Upper half of a small camera head that tilts from level to straight down in a drone's nose. 100,000 a year.

Origin: on the tilt axis, mid-head; x along the axis, y aft, z up. The halves meet at z = 0. The lower half brings a dowel, 1.4 mm thick and 1.2 mm high, at (−8.7, 3.9), and 3.3 mm sockets, 0.6 mm deep, at (±8, −13.3), with 1.4 mm screws from below.

Inside lie a servo (x −6 to 9.6, y −10.2 to 3.3, 6.2 mm thick) and a camera, 8.5 mm square, its back at y −11.6 and its 6.5 mm lens looking forward. The servo's 3 mm shaft leaves at +x. At −x the head rests in a 5.2 mm slot in the bay's wall, and two leads of 0.9 and 0.7 mm leave there.

The bay is 23 mm wide, its roof 7.6 mm above the axis and its back wall 7.5 mm behind. The servo peaks at 15 mN m.

Splitting the head on the tilt axis makes lens hole, shaft hole and bearing half-round notches in the edge. The mould then forms them without slides, and servo and camera are laid in from above.

The back is an arc of 6.5 mm about the axis, so it turns 1 mm clear of the bay's roof and wall. At 22.4 mm wide it has 0.3 mm on each side.

At −x half of a 5 mm trunnion stands out. Its 3 mm bore carries the leads along the axis, where tilting twists them instead of pulling them.

Walls are 1.1 mm. Ribs reach down to the servo and the camera and nest them without glue. Plain ribs wouldn't hold the camera still: its body, 3.6 mm thick, has 0.07 to 0.1 mm to the rib behind it and 0.13 mm to the front wall, so it could rock by over 1° and shake the picture. That rib therefore has an upright crush rib on its front face, 0.3 mm proud and with a lead-in. It bites by 0.07 to 0.09 mm and presses the upper part of the camera against the front wall. The lower half's designer is asked for the same crush rib, mirrored about the seam, to press the lower part. Two bosses stand 0.6 mm below the seam and enter the lower half's sockets, and a third is bored for the dowel.

The loads are tiny, so ABS is ample, and it takes thread-forming screws well.

CAD program (CadQuery, mm):

```python
"""Camera top."""

import math
import cadquery as cq

WALL, RIB = 1.1, 1.0
DRAFT = 0.6                      # degrees, on walls, ribs and bosses; the pad over the camera and the trunnion's end have none
SMALL_PILOT = 1.1
SMALL_BOSS = 3.2
LEAD_IN, SPIGOT_H, SPIGOT_PLAY = 0.3, 0.6, 0.1  # of the bosses, posts and dowels that locate one moulding on the next
DOWEL_D, DOWEL_H = 1.4, 1.2
HEAD_X = 11.2
HEAD_R = 6.5
HEAD_FRONT = -16.5
TRUNNION_D = 5.0
TRUNNION_BORE = 3.0
TRUNNION_X = 14.3
SERVO = (-6, 9.6, -10.2, 3.3, 6.2)
SERVO_SHAFT = 3.0
CAMERA, CAMERA_Y, CAMERA_LENS, HEAD_SCREWS = (8.5, 3.6), -11.6, 6.5, [(8, -13.3), (-8, -13.3)]
HEAD_DOWEL = (-8.7, 3.9)
CRUSH_D, CRUSH_OUT = 0.9, 0.3    # of the crush rib behind the camera, and how far it stands out of its rib


def polar(r, angle, about=(0, 0)):
    return about[0] + r * math.cos(math.radians(angle)), about[1] + r * math.sin(math.radians(angle))


def slope(height, angle=DRAFT):
    return abs(height) * math.tan(math.radians(angle))


def outline(x, front, back, r, z):
    """A closed wire around the housing at height z, with its front corners rounded."""
    return (
        cq.Workplane("XY", origin=(0, 0, z))
        .moveTo(r - x, front)
        .lineTo(x - r, front)
        .threePointArc(polar(r, -45, (x - r, front + r)), (x, front + r))
        .lineTo(x, back)
        .lineTo(-x, back)
        .lineTo(-x, front + r)
        .threePointArc(polar(r, 225, (r - x, front + r)), (r - x, front))
        .close()
        .val()
    )


def drafted(x0, x1, y0, y1, root, tip):
    """A rib with this outline at its tip, which widens toward its root."""
    wider = 2 * slope(tip - root)
    return (
        cq.Workplane("XY", origin=((x0 + x1) / 2, (y0 + y1) / 2, root))
        .rect(x1 - x0 + wider, y1 - y0 + wider)
        .workplane(offset=tip - root)
        .rect(x1 - x0, y1 - y0)
        .loft(ruled=True)
    )


def pegs(places, d, root, tip):
    """Bosses or cored holes, d across at the tip and wider toward the root."""
    way = math.copysign(1, tip - root)
    cone = cq.Solid.makeCone(d / 2 + slope(tip - root), d / 2, abs(tip - root))
    return cq.Workplane(obj=cq.Compound.makeCompound([
        cone.moved(cq.Plane((x, y, root), (math.copysign(1, x), 0, 0), (0, 0, way)).location)
        for x, y in places
    ]))


def spigots(places, d, root, tip):
    """Pegs with a lead-in at the tip."""
    return pegs(places, d, root, tip).faces("<Z").edges().chamfer(LEAD_IN)


def dowel_holes(places):
    return pegs(places, DOWEL_D + SPIGOT_PLAY, -0.2, DOWEL_H + 0.4)


def head_openings(reach=4.0):
    """Lens hole, servo shaft hole and the trunnion's bore, all on the seam."""
    return [
        cq.Workplane("XZ", origin=(0, HEAD_FRONT + 1.2, 0)).circle((CAMERA_LENS + 0.2) / 2).extrude(reach),
        cq.Workplane("YZ", origin=(SERVO[1] + 0.2, 0, 0)).circle((SERVO_SHAFT + 0.4) / 2).extrude(reach),
        cq.Workplane("YZ", origin=(2 - HEAD_X, 0, 0)).circle(TRUNNION_BORE / 2).extrude(-(reach + 3)),
    ]


def head_half():
    """The upper half of the camera's housing, before its screw bosses."""
    def body(wall):
        r, front, under = HEAD_R - wall, HEAD_FRONT + wall, -0.5 if wall else 0
        side = cq.Workplane("YZ", origin=(-15, 0, 0)).moveTo(front - 1, under).lineTo(r, under)
        if wall:
            side = side.lineTo(r, 0)
        solid = side.threePointArc(polar(r, 45), (0, r)).lineTo(front - 1, r).close().extrude(30)

        x = HEAD_X - wall - slope(HEAD_R)
        root, tip = -1, HEAD_R + 1
        s = slope(tip - root)
        walls = cq.Solid.makeLoft([
            outline(x + s, front + 0.1 - s, 9 + s, 1.4 - wall + s, root),
            outline(x, front + 0.1, 9, 1.4 - wall, tip),
        ], True)
        solid = solid.intersect(cq.Workplane(obj=walls))
        if not wall:
            solid = solid.faces("<Y").edges(">Z").chamfer(0.6)
        return solid

    x0, x1, y0, y1, thick = SERVO
    # with the ribs that nest servo and camera module
    ribs = [drafted(x, x + RIB, y0 + 1, 0, HEAD_R, thick / 2) for x in (0, 7)]
    ribs += [
        drafted(x0 - 0.1 - RIB, x0 - 0.1, y0 + 0.6, y0 + 2.6, HEAD_R, 1.5),
        drafted(1, 4, CAMERA_Y + 0.1, y0 - 0.1, HEAD_R, 1.5),
        drafted(1, 4, y1 + 0.1, HEAD_R, HEAD_R, 1.5),
        cq.Workplane("XY").box(6, CAMERA_Y - 1.2 - HEAD_FRONT, HEAD_R - CAMERA[0] / 2 - 0.05, centered=(True, False, False))
        .translate((0, HEAD_FRONT, CAMERA[0] / 2 + 0.05)),
        pegs([HEAD_DOWEL], SMALL_BOSS, HEAD_R, -1),
    ]
    ribs += [drafted(1.25 * x - 2.8, 1.25 * x + 2.8, y - 4.5, y + 0.9, HEAD_R, -1) for x, y in HEAD_SCREWS]
    room = body(WALL)
    for rib in ribs:
        room = room.cut(rib)

    trunnion = (
        cq.Workplane("YZ", origin=(-TRUNNION_X, 0, 0))
        .moveTo(TRUNNION_D / 2, 0)
        .threePointArc((0, TRUNNION_D / 2), (-TRUNNION_D / 2, 0))
        .close()
        .extrude(TRUNNION_X - HEAD_X + 0.5)
    )
    half = (
        body(0)
        .union(trunnion)
        .cut(room)
        .union(spigots([(2.5, CAMERA_Y + 0.1 - CRUSH_OUT + CRUSH_D / 2)], CRUSH_D, HEAD_R - 0.6, 2))  # it presses the camera against the front wall
    )
    for opening in head_openings():
        half = half.cut(opening)
    return half


top = (
    head_half()
    .union(spigots(HEAD_SCREWS, SMALL_BOSS, HEAD_R - 0.6, -SPIGOT_H))
    .cut(pegs(HEAD_SCREWS, SMALL_PILOT, -1, HEAD_R - 1.5))
    .cut(dowel_holes([HEAD_DOWEL]))
)

result = top
```
